Four hundred a year, please: a guide that keeps a carbon brush pressed up against the underside of a turning steel table. Heights are from the holder's seat, a 26.2 mm wide groove in an insulating block.

The table's underside is at 68 mm. The brush is 20 mm across its track, 40 mm along it and 32 mm long, with 4 mm corner chamfers. It may wear by 12 mm. Its spring is 18 mm outside and must be 24 mm long when the brush is new. A 7 mm braid leaves the outer face, 7 mm above the brush's lower end, moves up with it, and takes the current.

Clamp washers under the table come within 16 mm of the brush's centre on the inner side. An M10 stud from below holds everything down.

The new brush ends at 36 mm. The spring needs 24 mm below that, so its seat is at 12 mm. Those 12 mm of brass take the stud's M10 thread.

Brass mills quickly and does not rust, so the brush keeps sliding. The body is 26 x 46 mm: it fits the groove and passes the clamp washers by 3 mm. The pocket is 20.2 x 40.2 mm, with 0.1 mm of play on each side and walls of 2.9 mm. Its corners have a 4.5 mm radius for the cutter, which the brush's chamfers clear.

The top is at 64 mm, 4 mm below the table. A fully worn brush still has 16 mm in the pocket. A slot, 10 mm wide and open at the top, lets the braid rise with the brush and lets the brush lift out. The spring stands in a 19 mm bore.

CAD program (CadQuery, mm):

```python
"""Brush holder. Brass box on an M10 terminal stud; +x points away from the spindle."""

import cadquery as cq

BRUSH_SIZE = (20, 40)
HOLDER, HOLDER_H, HOLDER_FLOOR, BRUSH_PLAY, POCKET_R, POCKET_DEPTH = (26, 46), 64, 12, 0.2, 4.5, 31
BRAID_SLOT = 10
BRAID_SLOT_DEPTH = 29
SPRING_HOLE = 19
POCKET = [size + BRUSH_PLAY for size in BRUSH_SIZE]

pocket = cq.Sketch().rect(*POCKET).vertices().fillet(POCKET_R)

holder = (
    cq.Workplane("XY")
    .box(*HOLDER, HOLDER_H, centered=(True, True, False))
    .faces(">Z").workplane()
    .placeSketch(pocket)
    .cutBlind(-POCKET_DEPTH)
    .faces(">Z").workplane()
    .moveTo(HOLDER[0] / 2, 0)
    .rect(HOLDER[0], BRAID_SLOT)
    .cutBlind(-BRAID_SLOT_DEPTH)
    .faces(">Z").workplane()
    .cboreHole(10, SPRING_HOLE, HOLDER_H - HOLDER_FLOOR)
)

result = holder
```
